The upper half of a spraying drone's nose fairing covers a power board and cables. The board will be coated, so it sheds water and sun but need not be tight.

Datum: centreline at the seam with the lower half; x forward, z up.

- Seam outline, each side: y 194 back from x 51, then (87, 156), (112, 70), (118, 0).
- Four posts at x ±25, y ±76 end at z 108 with M4 threads.
- The battery lifts out just behind: 232 wide up to x -82, its head 100 wide up to x -49.
- A deck 220 wide (top at z 38) and a box 65 wide (top at z 96) both run back past x -44.
- Cable bundles, 26 across, cross the seam at y ±57.
- The arm hinges, on axes through (-25, ±238) at 52.5° from forward, need room up to z 51 and 57 ahead of the axis.
- 500 a year.

This is a light skin in full sun, so I mould it in ASA, which weathers well unpainted, with a 2.2 mm wall.

In plan it is a U. The middle of the back wall stands at x -44, just ahead of the battery's head. Two wings run back to x -123 beside the battery, with their inner walls at y ±124, 8 mm clear of it.

The roof's sunk middle rests on the four posts, so four M4 screws hold the shell and nothing else has to be undone to lift it off. The raised shoulders on both sides stiffen it.

All the openings for hinges, deck, box and cables are notches that run down to the seam. The shell therefore drops over what is already wired, and the mould needs no slides for them. The notched walls lean 3°, so that the two halves of the mould shut on each other without galling.

A rim 7 mm high stands 1 mm proud along the seam and stiffens the free edge.

The part in CadQuery (millimetres):

```python
"""Nose upper shell, drawn in the whole drone's coordinates: the brief's datum, at the seam midway between the four posts, lies at (385, 0, 497)."""

import math
import cadquery as cq

PIN, AZIMUTH = (360, 238, 496), 52.5
SHUT_OFF = 3  # the draft of walls with a notch or window, in which a mould's halves shut on each other
BOTH = (1, -1)


def sin(angle):
    return math.sin(math.radians(angle))


def cos(angle):
    return math.cos(math.radians(angle))


def brick(x0, x1, y0, y1, z0, z1):
    return cq.Workplane("XY").box(x1 - x0, y1 - y0, z1 - z0, centered=False).translate((x0, y0, z0))


def faceted(facets, inset, edge):
    """A convex body behind facets (x, y, z, azimuth, elevation of the normal), each mirrored in y, with rounded edges."""
    body = brick(-1000, 1000, -1000, 1000, -1000, 1200)
    for x, y, z, azimuth, elevation in facets:
        for side in BOTH if abs(sin(azimuth) * cos(elevation)) > 0.001 else (1,):
            normal = cq.Vector(cos(azimuth) * cos(elevation), side * sin(azimuth) * cos(elevation), sin(elevation))
            level = cq.Vector(-side * sin(azimuth), cos(azimuth), 0)
            plane = cq.Plane(cq.Vector(x, side * y, z) - normal * (inset + edge), level, normal)
            body = body.cut(cq.Workplane(plane).rect(6000, 6000).extrude(3000))
    # grow the sharp core by the edge radius and keep the outer skin
    grown = body.solids().val().shell([], edge)
    skin = max(grown.Shells(), key=lambda s: s.Area())
    return cq.Workplane(obj=cq.Solid.makeSolid(skin))


def cut_blended(body, tool, radius):
    """Cut the tool away and round the edges along which the two surfaces cross."""
    skins = body.val().Shells() + tool.val().Shells()

    def crossing(edge):
        middle = cq.Vertex.makeVertex(*edge.positionAt(0.5).toTuple())
        return all(skin.distance(middle) < 0.01 for skin in skins)

    return body.cut(tool).edges().filter(crossing).fillet(radius)


CROSS_H = 88
WEB_HOLE_Y = 57
DECK_T = 3
DECK_Z = 444 + CROSS_H
SHELL_WALL, SHELL_EDGE, SHELL_BLEND, SEAM_BAND = 2.2, 7, 3.5, 7
SEAM, BACK, CENTRE, ROOF = 497, 341, 385, 607.2
NOTCH = (428, 548)
PLAN = ((400, 194, 90), (436, 194, 44), (472, 156, 17), (497, 70, 5))
TOP = ((440, 160, 626, 0, 88), (494, 70, 522, 5, 26), (470, 156, 522, 17, 14), (400, 192, 540, 90, 6), (434, 192, 540, 44, 6), (262, 0, 540, 180, SHUT_OFF), (262, 0, 590, 180, 50))
VALLEYS = (((400, 0, 607.2, 0, -90), (400, 100, 607.2, 90, -66), (0, 0, 700, 0, 90), (600, 0, 600, 0, 0), (200, 0, 600, 180, 0)),
           ((341, 0, 497, 0, -SHUT_OFF), (300, 124, 497, 90, -SHUT_OFF), (0, 0, 700, 0, 90), (0, 0, 400, 0, -90), (200, 0, 600, 180, 0)))
WALLS = [(x, y, SEAM, azimuth, SHUT_OFF) for x, y, azimuth in PLAN]
GLAND_D = 26
POST_HOLE = 4.5
BOX_Y = 32.5
BOX_TOP = 591
BOX_WALL = 2


def shell_body(inset):
    """The housing's half above its seam; it runs on past the seam."""
    body = faceted([*WALLS, *TOP, (0, 0, SEAM - 20, 0, -90)], inset, SHELL_EDGE - inset)
    for facets in VALLEYS:
        body = cut_blended(body, faceted(facets, -inset, 4 + inset), SHELL_BLEND - inset)
    return body


def seam_band():
    """The rim that stands 1 proud on both sides of the seam."""
    band = faceted([*WALLS, (BACK + 30, 0, 0, 180, 0), (0, 0, 900, 0, 90), (0, 0, 300, 0, -90)], -1, SHELL_EDGE + 1)
    return band.intersect(brick(-600, 600, -300, 300, SEAM, SEAM + SEAM_BAND))


def shell_notches():
    """Room for the hinges, the deck and the cables, open toward the seam."""
    low, high = NOTCH
    inner = BACK - 100
    side = [(PIN[0] + x * cos(AZIMUTH) + 57 * sin(AZIMUTH), PIN[1] + x * sin(AZIMUTH) - 57 * cos(AZIMUTH)) for x in (-100, 60)]
    room = (
        cq.Workplane("XY", origin=(0, 0, low))
        .polyline([(side[0][0], 123), *side, (inner, side[1][1]), (inner, 123)])
        .close()
        .extrude(high - low)
    )
    glands = (
        cq.Workplane("YZ", origin=(BACK - 8, 0, SEAM))
        .pushPoints([(WEB_HOLE_Y, 0), (-WEB_HOLE_Y, 0)])
        .circle(GLAND_D / 2)
        .extrude(16)
    )
    deck = brick(inner, BACK + 8, -124, 124, low, DECK_Z + DECK_T + 0.5)
    box_top = BOX_TOP + BOX_WALL + 1
    box = (
        cq.Workplane("YZ", origin=(330, 0, 0))
        .polyline([(BOX_Y + 2.5, low), (BOX_Y + 1, box_top), (-BOX_Y - 1, box_top), (-BOX_Y - 2.5, low)])
        .close()
        .extrude(20)
        .edges("|X and >Z")
        .fillet(1)
    )
    return [room, room.mirror("XZ"), glands, deck, box]


def roof_holes():
    return (
        cq.Workplane("XY", origin=(CENTRE, 0, ROOF - SHELL_WALL))
        .rarray(50, 152, 2, 2)
        .circle(POST_HOLE / 2)
        .extrude(5)
    )


part = (
    shell_body(0)
    .union(seam_band())
    .cut(shell_body(SHELL_WALL))
    .cut(brick(-600, 600, -300, 300, 400, SEAM))
)
for tool in [*shell_notches(), roof_holes()]:
    part = part.cut(tool)

result = part
```
